Please design a lid for the opening over the ankle drive in a robot's calf. There is one on each side of each leg, 4,000 a year in all.

The opening is in a flat plastic wall 2.2 mm thick. It is a circle of 29 mm radius, cut off straight 24.5 mm below its centre. The flat land round it reaches a radius of 35 mm. Behind the wall, 3 mm is free; wires lie beyond that. Within the opening, on the inner side of each leg, they rise to the level of the land.

The lid must go on and come off without tools and stay put while the leg swings quickly. It should hide the edge of the opening all round. Indoor use, with occasional knocks.

A lid that needs no tools has to carry its own springs, and at 4,000 a year a mould can form them with the lid. I use PC-ABS.

The disc has a 31 mm radius and is cut straight 26 mm below centre. It overlaps the opening by 2 mm round the curve and 1.5 mm at the straight edge. It stands 2.4 mm proud, with a 1.8 mm wall. The hollow under it rises 0.6 mm above the land, clear of the wires. It runs out through the straight edge and leaves a slit there, 21 mm wide and up to 0.6 mm high. The slit faces down, and a fingernail lifts the lid by it.

Four bows hang under it, each fixed at both ends, with a barb in the middle. A barb reaches 0.4 mm past the opening's radius. Its upper face slopes 30° off the pull and lets the lid come off again. Each bow is 0.8 mm thick over 18 mm, so the snap strains it 12 × 0.4 × 0.8 / 18² = 1.2 %, briefly. PC-ABS bears about 2.5 % once and 1.5 % when the snap is repeated. Bows 1 mm thick over 14.5 mm, with barbs of 0.5 mm, would strain 12 × 0.5 × 1 / 14.5² = 2.9 % and crack with use. They would also be too stiff: at 2,300 MPa and 3 mm high, each would press with 192 × 2,300 × 0.25 × 0.5 / 14.5³ = 18 N. With friction of 0.6, as between PC-ABS and a like plastic, a 45° slope would make that 18 × (1 + 0.6) / (1 − 0.6) = 72 N a bow, and about 130 N at a fingernail under the straight edge.

The longer, thinner bows press with 192 × 2,300 × 0.128 × 0.4 / 18³ = 3.9 N each. A bow lets go at 3.9 × (0.58 + 0.6) / (1 − 0.58 × 0.6) = 7 N, and the fingernail needs about 13 N. The four bows together still hold the 7 g lid with 28 N. With that friction the slope doesn't draw the lid down by itself, so a thumb presses it home. The bows' middles lie 62° off the upright; at 58° the lower two would run 0.3 mm past the opening's straight edge.

The bows end 4 mm below the land, 1.8 mm behind the wall. Two side slides form the gaps above them.

The part in CadQuery (millimetres):

```python
"""Calf cap. The origin is the centre of the opening, on the land round it; z points out of the leg and x up it, so the straight edge lies at -x."""

import math
import cadquery as cq

WALL = 2.2  # of the calf, round the opening


def round_body(*corners):
    """A body turned about z from its half section (r, z)."""
    return cq.Workplane("XZ").polyline(corners).close().revolve(360, (0, 0, 0), (0, 1, 0))


BARB, BOW_BEARING = 0.4, 62
BARB_SLOPE = math.tan(math.radians(30))  # of a barb's upper face, off the pull


def snap_cap(dome, hollow, radius, thick=0.8):
    """A cap: under z = 0 are four springy bows, each with a barb whose ramp holds the cap in an opening of that radius"""
    r, grip = radius - 0.1, WALL + BARB / BARB_SLOPE
    inside, tip, end = r - thick - 0.05, radius + BARB, -WALL - 1.8  # the core's taper leaves a bow its thickness at mid height
    x, slant = math.cos(math.radians(BOW_BEARING)), math.sin(math.radians(BOW_BEARING))

    def strips(w, start, stop):
        """Two strips along y, as wide as a length w of the bows."""
        return (
            cq.Workplane("XY", origin=(0, 0, start))
            .rarray(2 * x * r, 1, 2, 1)
            .rect(w * slant, 99)
            .extrude(stop - start)
        )

    bows = (
        round_body((inside - 1, 0), (r, 0), (r, end), (inside - 1, end))
        .intersect(strips(28 * thick, -10, 2))
        .cut(strips(22.5 * thick, -1, 2))
    )
    barbs = round_body(
        (inside, 0.1 / BARB_SLOPE - WALL),
        (r, 0.1 / BARB_SLOPE - WALL),
        (tip, -grip),
        (tip, -grip - 0.3),
        (r, end),
        (inside, end),
    ).intersect(strips(4, -10, 2))
    room = round_body((0, end - 1), (inside + 0.1, end - 1), (inside, 0), *hollow)
    return dome.union(bows.union(barbs)).cut(room, clean=False)


dome = round_body((0, 2.4), (30, 2.4), (31, 1.4), (31, 0), (0, 0)).cut(
    cq.Workplane("XY").box(10, 99, 10).translate((-31, 0, 0))
)

result = snap_cap(dome, [(26, 0.6), (0, 0.6)], 29)
```
